A plastic pallet carries a welded brass tab, 10 mm wide, past a resistance tester, and the tester has to reach the tab's hidden underside. Two conductors per pallet do this, 16 mm apart between centres, one on each side of the weld, and they must not touch. Each one lies level with the pallet's floor under the tab, and leads to a spring probe that lands 12 mm to one side of the tab's centreline. The pallet is 32 mm long in that direction and offers 6.8 mm of plastic below its floor. The current is 1 A, and the surface must keep making good contact at light pressure. A year's machines take 288.

The conductor needs a flat, clean top that both tab and probe can touch. I saw it from drawn brass flat, 12 x 3 mm, 31 mm long. Drawn bar is already flat and to thickness, so only one hole is left to drill.

- **Width:** at 16 mm centres, 12 mm bars leave 4 mm between them for a plastic web.
- **Length:** the bar reaches 15.5 mm from the tab's centreline, 3.5 mm past the middle of the probe. It stays 0.5 mm inside each edge of the pallet.
- **Thickness:** 3 mm takes the full head of a countersunk M3 screw, and leaves 3.8 mm of plastic underneath.
- **Screw:** it sits 10 mm from the centreline, on the side away from the probe. Its head ends 1.6 mm from a centred tab, and lies flush.
- **Surface:** tumbled, then plated with 5 µm of nickel, because bare brass tarnishes and would add resistance at light pressure.

CAD program (CadQuery, mm):

```python
"""Pallet contact."""

import cadquery as cq

CLEARANCE = {3: 3.4, 4: 4.5, 5: 5.5, 6: 6.6, 8: 9}
COUNTERSINK = 2.24  # ISO 10642 head, in thread diameters
STRIP_H = 122
BED_WIDTH = 152
BELT = 1.5
BELT_ROLLER = 39
BELT_H = 84
BELT_TOP = BELT_H + BELT_ROLLER / 2 + BELT
PALLET = (BED_WIDTH - 0.8, 32, STRIP_H + 1 - BELT_TOP)
CONTACT = (12, PALLET[1] - 1, 3)
CONTACT_SCREW_Y = -10

width, length, thickness = CONTACT

# flush with the pallet's floor; it leads from under the bottom ply to a probe beside the tab
contact = (
    cq.Workplane("XY")
    .box(width, length, thickness, centered=(True, True, False))
    .faces(">Z")
    .workplane(origin=(0, 0, 0))
    .pushPoints([(0, CONTACT_SCREW_Y)])
    .cskHole(CLEARANCE[3], COUNTERSINK * 3, 90)
)

result = contact
```
